Inside a greased gearbox, a bronze worm wheel sits on an upright shaft just above a ball bearing. Something must hold the wheel at its height without touching the bearing's fixed ring.

- Bearing top face: the datum. Its inner ring measures 20 mm in the bore and 27 mm outside; nothing may touch the bearing beyond that.
- Wheel underside: 3 mm above the datum, bore 22 mm.
- Shaft: 20 mm up to 0.5 mm above the datum, 21.98 mm from there on.
- Axial load from the worm: up to about 0.2 kN.
- All of it turns together, at no more than 10 rpm.
- Quantity: five a year.

A plain ring does this: 3 mm thick, 26.5 mm outside and 22.1 mm in the bore, turned from S235 bar and oiled.

The thickness sets the wheel's height directly. The outside stays 0.25 mm a side within the inner ring's edge, so only the turning ring is touched. The bore slides over the 21.98 mm shaft with 0.12 mm of play. It therefore passes the shaft's step, which ends 0.5 mm short of the bearing, and the ring bears on the bearing, not on that step.

Both edges are broken by 0.3 mm. That leaves a contact face of about 120 mm², so 200 N presses it with under 2 MPa. Mild steel needs no hardening for that, since nothing slides on it.

CAD program (build123d, mm):

```python
"""Wheel spacer."""

from functools import cache
from build123d import *

LEAD_IN = 0.5
SHAFT_COLLAR = 26.5
AZ_WHEEL_BORE = 22


def outline(points, r=0):
    with BuildSketch() as sketch:
        with BuildLine():
            Polyline(*points, close=True)
        make_face()
        if r:
            fillet(sketch.vertices(), r)
    return sketch.sketch


def steps_profile(start, steps, side, edge):
    """One side of a turned section, with every standing corner chamfered."""
    points = []
    for k, (d, end) in enumerate(steps):
        r = d / 2
        before = k == 0 or side * (d - steps[k - 1][0]) > 2.5 * edge
        after = k == len(steps) - 1 or side * (d - steps[k + 1][0]) > 2.5 * edge
        points += [(r - side * edge, start), (r, start + edge)] if before and edge else [(r, start)]
        points += [(r, end - edge), (r - side * edge, end)] if after and edge else [(r, end)]
        start = end
    return points


def turned(start, steps, bore=0, edge=LEAD_IN, at=Location()):
    """A body of revolution from z = start; steps are (diameter, z where it ends)."""
    end = steps[-1][1]
    inside = steps_profile(start, [(bore, end)], -1, edge) if bore else [(0, start), (0, end)]
    half = outline(steps_profile(start, steps, 1, edge) + inside[::-1])
    revolve(at * Plane.XZ.location * half, Axis.Z.located(at))


@cache
def make_wheel_spacer():
    with BuildPart() as p:
        turned(0, [(SHAFT_COLLAR, 3)], AZ_WHEEL_BORE + 0.1, edge=0.3)
    return p.part


result = make_wheel_spacer()
```
